A coil spring, 27 mm outside and 21.6 mm inside, returns a valve's plunger with 136 N at rest and 221 N after 11.3 mm of stroke, and this part passes its force on. The plunger's tail is 18.8 mm in diameter and ends in a 17.5 mm plug head. From that head's end face, the floor that holds the spring's other end is 32 mm away at rest, but the spring must be 35 mm long there. In the opposite direction, a fixed ledge 5 mm back must never be touched. Everything moves inside a 28 mm bore. We make 5,000 valves a year.

The spring needs 35 mm where there are only 32, so its end has to sit 3 mm back along the plunger. That makes the part a hat: the crown rests on the plug head, and the brim carries the spring.

The brim is 27 mm wide and 1.5 mm thick. Its back face lies 4.5 mm behind the plug's end, which leaves 0.5 mm to the ledge, so the spring always acts on the plunger. The hat's 21.2 mm outside centres the spring with 0.4 mm of play. Its 19 mm bore slips over the 18.8 mm tail, leaving a 1.1 mm wall. The crown is 1.5 mm thick with a 10 mm hole.

It is turned from free-cutting brass in a few cuts. The crown's edge is chamfered 0.4 mm, so that the spring's end slides on easily.

The part in build123d (millimetres):

```python
"""Spring seat, crown up: z = 0 is the brim's back face, and the plug head's end face lies at z = 4.5."""

from build123d import *

SEAT_D, SEAT_T, SPIGOT_D, SEAT_L, SEAT_BORE, SEAT_HOLE = 27, 1.5, 21.2, 6, 19, 10
BREAK = 0.4
LOW, HIGH = [(Align.CENTER, Align.CENTER, z) for z in (Align.MIN, Align.MAX)]

with BuildPart() as seat:
    Cylinder(SEAT_D / 2, SEAT_T, align=LOW)
    Cylinder(SPIGOT_D / 2, SEAT_L, align=LOW)
    chamfer(seat.edges().sort_by(Axis.Z)[-1], BREAK)
    Cylinder(SEAT_BORE / 2, SEAT_L - SEAT_T, align=LOW, mode=Mode.SUBTRACT)
    Hole(SEAT_HOLE / 2)

result = seat.part
```
